One part has to close every pin of a toy gripper from behind, 120,000 times a year. It slides crosswise into a front half, a 2 mm plate whose head, 3 mm high, lies on the front layer; the layers between the two heads take up 4.3 mm at some pins and 6.3 mm at others, 0.3 mm of end play included, and the holes are 8 mm. From the back of the layers as datum, the front half's slit, 2.1 mm wide, runs 3.15 mm forward to a round end in the short version and 4.15 mm in the long one; behind the datum its two sprung arms reach back 10 mm, with barbs that catch at 7.5 mm and stand 1.3 mm apart. The pin must turn freely, and small fingers shouldn't be able to pick the barbs open.

To fit both front halves, the legs are made for the longer one: 6.3 mm. At a short pin they run 2 mm past the underside of the front head, on either side of it; that head is 3 mm high and so still stands proud of them.

The fork between the legs is 2.1 mm wide and starts 2.15 mm forward of the datum. That stops 1 mm short of the end of even the shorter slit, and 0.3 mm short of its rounded corners, which leaves room to push the barbs home.

The part is laser-cut from 2 mm plywood, with the grain along the legs. They are 7.44 mm over their outsides, or 7.7 mm over the corners, which leaves 0.3 mm in the hole. Small chamfers lead them in.

The head is 11.5 mm wide and 10 mm high, and narrows towards its end. A notch in its end, 2.1 mm wide with its floor at 7.5 mm, takes the barbs, and the wood on both sides shields them from fingers.

The model, in OpenSCAD:

```openscad
// Rear pin half. It fits either front half. Its legs complete the cross in the holes, and its head shields the barbs.

$fn = 96;

sheet = 2;  // as gauged: sheets are graded into lots within 0.03, and every slit, slot and grip follows the lot's thickness
end_play = 0.3;  // of every pin over its layers, which is also the room past its barbs
pin_play = 0.3;  // over the corners of a pin's shank
slit_play = 0.1;  // of a pin half in the other's slit
lead_in = 0.6;  // chamfer on the legs, half as deep as long
pin_hole = 8;
barb_length = 2.5;
head_width = 11.5;
head_height = 3;
head_radius = 0.8;
latch_height = 7.5;  // from the rear head's underside to the notch that the barbs drop into
shank_width = sqrt(pow(pin_hole - pin_play, 2) - pow(sheet, 2));
slit_width = sheet + slit_play;
short_grip = 2 * sheet + end_play;
long_grip = 3 * sheet + end_play;
pin_end = latch_height + barb_length;

function unit(v) = v / norm(v);

// The points of an arc of the given radius in the corner at p, between its neighbours a and b.
function arc(a, p, b, radius) =
    let (
        u = unit(a - p),
        v = unit(b - p),
        half_angle = acos(u * v) / 2,
        centre = p + unit(u + v) * radius / sin(half_angle),
        first = p + u * radius / tan(half_angle) - centre,
        start = atan2(first.y, first.x),
        turn = (u.x * v.y - u.y * v.x < 0 ? 1 : -1) * (180 - 2 * half_angle),
        steps = ceil($fn * abs(turn) / 360)
    )
    [for (i = [0:steps])
        centre + radius * [cos(start + turn * i / steps), sin(start + turn * i / steps)]];

// A face through corners [x, y, radius], each rounded by its radius.
module outline(corners) {
    n = len(corners);
    points = [for (c = corners) [c.x, c.y]];
    polygon([
        for (i = [0:n - 1])
            each corners[i][2] > 0
                ? arc(points[(i + n - 1) % n], points[i], points[(i + 1) % n], corners[i][2])
                : [points[i]]
    ]);
}

// The corners of a right half, followed by those of the left half.
function symmetric(corners) = concat(
    corners,
    [for (i = [len(corners) - 1:-1:0]) [-corners[i].x, corners[i].y, corners[i][2]]]
);

linear_extrude(height = sheet)
    outline(symmetric([
        [slit_width / 2, latch_height, 0],
        [slit_width / 2, pin_end, 0],
        [shank_width / 2, pin_end, head_radius],
        [head_width / 2, head_height, head_radius],
        [head_width / 2, 0, 0],
        [shank_width / 2, 0, 0],
        [shank_width / 2, lead_in - long_grip, 0],
        [shank_width / 2 - lead_in / 2, -long_grip, 0],
        [slit_width / 2 + lead_in / 2, -long_grip, 0],
        [slit_width / 2, lead_in - long_grip, 0],
        [slit_width / 2, -short_grip / 2, 0],
    ]));
```
